This cover closes the ram channel of a hand press and takes the ram's forward thrust. Its seat is a milled face 64 wide and 88 high; take the middle of that face as datum. Four M8 tapped holes stand at 48 x 71 about it.

The ram's front lies 0.5 mm behind the seat. On it rests a loose wear plate, 56 high, 18 wide and 4 thick, which must be kept in place all round. Two M8 screws on the vertical centre line, 17 above and 17 below the datum, push that plate against the ram. Each is locked from the front by a nut 13 across flats. The thrust is up to 4.3 kN, and the lower screw can get all of it. The setting must hold in an oily workshop. 3,000 a year.

The thrust bends the cover between its bolts, and the adjusting screws need thread length, so this is a thick plate. Grey iron, sand-cast face up, gives the raised seats without much milling; zinc plating guards it.

It is 17 thick and matches the 64 x 88 seat. The middle is sunk by 6 to save iron, leaving a full-height rim with a seat at each bolt. Two bosses in the panel are spot-faced at 15, so the nuts sit flat.

A pocket 4 deep in the back, 57 x 19, holds the wear plate with 0.5 of play all round. It cannot fall out, because the ram is closer than its thickness. Behind the pocket the M8 threads are 11 long, for up to 4.3 kN on the lower one. The bolt holes are 9, so the cover finds its place without strain. The panel's walls have 8 degrees of draft.

The part in FreeCAD (millimetres):

```python
"""Front plate."""

import math

import FreeCAD as App
import Part
from FreeCAD import Vector

DRAFT = 1
SMALL_STOCK = 2
RAM_W = 25
HEAD_H = 88
HEAD_W = 64
HEAD_FRONT = 13
SCREW_D = 8
SCREW_CLEAR = 9
BOLT_DY = 48
BOLT_DZ = 71
FRONT_PITCH = 34
BOLTS = [(i * BOLT_DY / 2, j * BOLT_DZ / 2) for i in (-1, 1) for j in (-1, 1)]
FRONT_SCREWS = [(0, j * FRONT_PITCH / 2) for j in (-1, 1)]
PLATE_T, PLATE_R = 17, 2
PANEL_W, PANEL_H, PANEL_DEPTH, PANEL_DRAFT, PANEL_R, PANEL_BLEND_R = 51, 75, 6, 8, 4, 2
SEAT_D, NUT_BOSS_D, NUT_SEAT, SPOT_FACE_D = 17, 18, 15, 20
WEAR_L, WEAR_W, WEAR_T, WEAR_R = 56, 18, 4, 4
WEAR_PLAY = 0.5
WEAR_BACK = RAM_W / 2 + WEAR_T  # from the ram's axis to the adjusters' tips
PLATE_POCKET = WEAR_BACK + WEAR_PLAY - HEAD_FRONT


def arc_points(centre, radius, start, end):
    """Start, middle and end of an arc between two unit directions from its centre."""
    middle = (start + end).normalize()
    return [centre + direction * radius for direction in (start, middle, end)]


def symmetric_wire(corner):
    """A closed outline from the arcs of its +x +y corner, listed anticlockwise."""
    arcs = []
    for sx, sy in ((1, 1), (-1, 1), (-1, -1), (1, -1)):
        mirrored = [[Vector(sx * p.x, sy * p.y, p.z) for p in arc] for arc in corner]
        if sx * sy < 0:
            mirrored = [arc[::-1] for arc in mirrored[::-1]]
        arcs += mirrored
    edges = []
    for arc, following in zip(arcs, arcs[1:] + arcs[:1]):
        edges.append(Part.Arc(*arc).toShape())
        if arc[-1].distanceToPoint(following[0]) > 1e-6:
            edges.append(Part.LineSegment(arc[-1], following[0]).toShape())
    return Part.Wire(edges)


def rounded_rectangle(width, height, radius, z=0):
    centre = Vector(width / 2 - radius, height / 2 - radius, z)
    return symmetric_wire([arc_points(centre, radius, Vector(1, 0, 0), Vector(0, 1, 0))])


def panel_outline(z):
    """The panel's drafted outline at height z, cut back round the bolt seats."""
    grow = (z - PLATE_T) * math.tan(math.radians(PANEL_DRAFT))
    bolt = Vector(BOLT_DY / 2, BOLT_DZ / 2, z)
    reach = SEAT_D / 2 + PANEL_R
    x = PANEL_W / 2 - PANEL_R
    y = PANEL_H / 2 - PANEL_R
    side = Vector(x, bolt.y - math.sqrt(reach**2 - (bolt.x - x) ** 2), z)
    top = Vector(bolt.x - math.sqrt(reach**2 - (bolt.y - y) ** 2), y, z)
    to_side = (side - bolt).normalize()
    to_top = (top - bolt).normalize()
    return symmetric_wire([
        arc_points(side, PANEL_R + grow, Vector(1, 0, 0), to_side * -1),
        arc_points(bolt, SEAT_D / 2 - grow, to_side, to_top),
        arc_points(top, PANEL_R + grow, to_top * -1, Vector(0, 1, 0)),
    ])


def front_plate_casting():
    """A rim with a seat for each bolt, round a sunk panel with two bosses; y is upright."""
    floor = PLATE_T - PANEL_DEPTH
    panel = Part.makeLoft([panel_outline(floor), panel_outline(PLATE_T + SMALL_STOCK)], True, True)
    slope = math.tan(math.radians(PANEL_DRAFT))
    for x, y in FRONT_SCREWS:
        panel = panel.cut(Part.makeCone(
            NUT_BOSS_D / 2 + PANEL_DEPTH * slope,
            NUT_BOSS_D / 2 - SMALL_STOCK * slope,
            PANEL_DEPTH + SMALL_STOCK,
            Vector(x, y, floor),
        ))
    floor_edges = [e for e in panel.Edges if abs(e.CenterOfMass.z - floor) < 0.01]
    panel = panel.makeFillet(PANEL_BLEND_R, floor_edges)

    inset = PLATE_T * math.tan(math.radians(DRAFT))
    plate = Part.makeLoft([
        rounded_rectangle(HEAD_W, HEAD_H, PLATE_R),
        rounded_rectangle(HEAD_W - 2 * inset, HEAD_H - 2 * inset, PLATE_R - inset, PLATE_T),
    ], True, True)
    return plate.cut(panel)


plate = front_plate_casting()

# pocket of the front wear plate
pocket = rounded_rectangle(WEAR_W + 2 * WEAR_PLAY, WEAR_L + 2 * WEAR_PLAY, WEAR_R + WEAR_PLAY)
plate = plate.cut(Part.Face(pocket).extrude(Vector(0, 0, PLATE_POCKET)))

for x, y in FRONT_SCREWS:
    plate = plate.cut(Part.makeCylinder(SCREW_D / 2, PLATE_T, Vector(x, y, 0)))
    plate = plate.cut(Part.makeCylinder(SPOT_FACE_D / 2, PLATE_T - NUT_SEAT, Vector(x, y, NUT_SEAT)))
for x, y in BOLTS:
    plate = plate.cut(Part.makeCylinder(SCREW_CLEAR / 2, PLATE_T, Vector(x, y, 0)))

result = plate.removeSplitter()
Part.show(result)
```
